Eight spring contacts in an RJ45 jack need an insulating holder that sets their pitch, 1.02 mm, and their preload. With x back from the jack's face, y up and z out from its centre, each is a 0.4 mm strip whose shank, 0.65 wide, runs at y 3.3 or 2.1 in turn, with a 1.0 wide shoulder ending at x 10.4. Their backs run at y 5.95; their 0.45 wide tips hang free at x 9.1, their undersides at y 0.2, and should be held 0.2 higher. A plug lifts them further.

The holder slides from behind into a metal body: grooves at y 2.3 to 3.7, 12.9 wide at the mouth, above them a room 11.1 wide up to y 7.2 and forward to x 0.9, and below, behind x 8.45, one 12.9 wide down to y -2.8. It sits between a lip at x 1.6 and a board at x 11.8. Two snap hooks of the IDC housing behind the board reach forward past it to x 11.2; they are 4.2 wide about y 0, stand from z ±5.7 outward, and bend in by about 0.6 as they snap. The plug's top is at y 2.5. Two side springs have hooks 2.4 wide and 0.1 thick at x 10, y -0.7, reaching in from z ±6.38 to ±5.38. Plastic must be V-0; 500,000 a year.

V-0 nylon, injection moulded, insulates the contacts and is tough enough to take pressed-in metal. Rails at y 2.5 follow the body's grooves and form the roof of the plug's cavity at each side. Between them a channel 8.4 mm wide, under a 0.7 mm roof, gives the contacts room to move.

A wall 1.1 mm thick behind x 10.4 grips the shanks. Its holes are 0.06 mm narrower than the strip, and the shoulders stop against its front. Ahead of it is a comb with slots 0.55 mm wide for the 0.45 mm tips, which leaves 0.47 mm of plastic between slots. Its floor holds the tips up by the 0.2 mm of preload.

Cheeks beside the comb have pockets that grip the side springs' hooks edgewise, again by 0.06 mm. The mould needs slides for holes and pockets. Its gate is on the roof's front edge, which seats on nothing.

The model, in CadQuery:

```python
"""Contact carrier."""

from math import cos, radians, tan
import cadquery as cq

DRAFT = 0.6
LEAN, SHUT_OFF = tan(radians(DRAFT)), tan(radians(3.2))  # slopes of walls, and of faces where steel shuts on steel
PLAY = 0.1
SIDES = (1, -1)
BODY_L = 15.3
JACK_TOP = 2.5
MOUTH_L = 1.6
PITCH, WAYS = 1.02, 8
WAY_HIGH = 3.7
CONTACT_T = 0.4
SHANK_W = 0.65
CONTACT_R = 1.2
CONTACT_SLOPE = 25
BOW_X = 3.5
BACK_Y = 5.95
CONTACT_TIP = 9.1
ODD_ROW = 3.3
EVEN_ROW = 2.1
CONTACT_PRELOAD = 0.2
CONTACT_Z = [(n - (WAYS - 1) / 2) * PITCH for n in range(WAYS)]  # pins 1 to 8
CONTACT_PLACES = [(EVEN_ROW if n % 2 else ODD_ROW, z) for n, z in enumerate(CONTACT_Z)]
BOW_APEX = BOW_X - (CONTACT_R + CONTACT_T / 2) / tan(radians(CONTACT_SLOPE / 2))
TIP_Y = BACK_Y - (CONTACT_TIP - BOW_APEX) * tan(radians(CONTACT_SLOPE))
CARRIER_W, CARRIER_WALL, CHANNEL_W, ROOF_T, ROOF_END = 12.5, 1.0, 8.4, 0.7, 7.5
COMB_X, COMB_LOW, COMB_TOP, COMB_SLOT = 8.55, -0.5, 1.7, 0.55
ANCHOR_X, ANCHOR_END, ANCHOR_TOP, STITCH = 10.4, 11.5, 4.1, 0.06  # a wall that grips the shanks; STITCH is the interference
CHEEK_LOW, CHEEK_END = -2.6, 10.9
CARRIER_FRONT = MOUTH_L + 1.5 * PLAY  # the roof's front edge stands 0.85 clear of the body, and takes the gate
ROOF_Y = BACK_Y + CONTACT_T / 2 + PLAY
TIP_REST = TIP_Y - CONTACT_T / 2 * cos(radians(CONTACT_SLOPE)) + CONTACT_PRELOAD
LEAF_T = 0.1
LEAF_W = 2.4
LEAF_Y, LEAF_BACK = -0.7, 6.38
LEAF_HOOK = 1.0
POCKET_X, POCKET_L = 9.7, 0.4  # their hooks are pressed edgewise into pockets in the carrier's cheeks
BOARD_X = 11.8


def panel(x0, x1, width, y):
    """A rectangle at height y, facing +y, from x0 to x1 and centred on z = 0."""
    return cq.Workplane("ZX", origin=((x0 + x1) / 2, y, 0)).rect(width, x1 - x0)


def channel():
    """The room under the carrier's roof, in section."""
    foot = CHANNEL_W / 2 + SHUT_OFF * (ROOF_Y - JACK_TOP)
    return [(JACK_TOP, -foot), (ROOF_Y, -CHANNEL_W / 2), (ROOF_Y, CHANNEL_W / 2), (JACK_TOP, foot)]


def shank_holes(end):
    return (
        cq.Workplane("YZ", origin=(ANCHOR_X, 0, 0))
        .pushPoints(CONTACT_PLACES)
        .rect(CONTACT_T, SHANK_W - STITCH)
        .extrude(end - ANCHOR_X)
    )


def hook_pocket(side, end):
    return (
        cq.Workplane("XY", origin=(POCKET_X + POCKET_L / 2, LEAF_Y, side * (LEAF_BACK - LEAF_HOOK - PLAY)))
        .rect(POCKET_L, LEAF_W - STITCH)
        .extrude(side * end)
    )


half, side = CARRIER_W / 2, CHANNEL_W / 2 + CARRIER_WALL
front, back, leaf = CARRIER_FRONT, BOARD_X - PLAY / 2, LEAF_BACK - LEAF_T - PLAY / 2
inner = side - 0.5
rail = [(front, JACK_TOP), (back, JACK_TOP), *[(x, WAY_HIGH - LEAN * (BODY_L - x) - 0.03) for x in (back, front)]]

carrier = panel(front, ROOF_END, 2 * side + PLAY, JACK_TOP).extrude(ROOF_Y + ROOF_T - JACK_TOP, taper=DRAFT)
carrier = carrier.cut(cq.Workplane("YZ").polyline(channel()).close().extrude(BOARD_X))

for s in SIDES:  # rails that follow their grooves' draft, and cheeks that carry the shield springs
    carrier = carrier.union(
        cq.Workplane("XY", origin=(0, 0, s * inner)).polyline(rail).close().extrude(s * (half - inner))
    )
    carrier = carrier.union(
        cq.Workplane("XZ", origin=((COMB_X + CHEEK_END) / 2, JACK_TOP, s * (inner + leaf) / 2))
        .rect(CHEEK_END - COMB_X, leaf - inner)
        .extrude(JACK_TOP - CHEEK_LOW, taper=DRAFT)
    )

# the wall that anchors the contacts; behind the cheeks it leaves room for the IDC housing's hooks
carrier = (
    carrier
    .union(panel(ANCHOR_X, ANCHOR_END, 2 * inner + PLAY, COMB_LOW).extrude(JACK_TOP - COMB_LOW))
    .union(panel(ANCHOR_X, ANCHOR_END, 2 * side, JACK_TOP).extrude(ANCHOR_TOP - JACK_TOP))
    .cut(shank_holes(ANCHOR_END))
)

# the comb, on whose floor the tips rest
comb_slots = (
    cq.Workplane("YZ", origin=(COMB_X, 0, 0))
    .pushPoints([((TIP_REST + COMB_TOP) / 2, z) for z in CONTACT_Z])
    .rect(COMB_TOP - TIP_REST, COMB_SLOT)
    .extrude(ANCHOR_X - COMB_X)
)
carrier = carrier.union(panel(COMB_X, ANCHOR_X, 2 * side, COMB_LOW).extrude(COMB_TOP - COMB_LOW)).cut(comb_slots)

for s in SIDES:
    carrier = carrier.cut(hook_pocket(s, half))

result = carrier
```
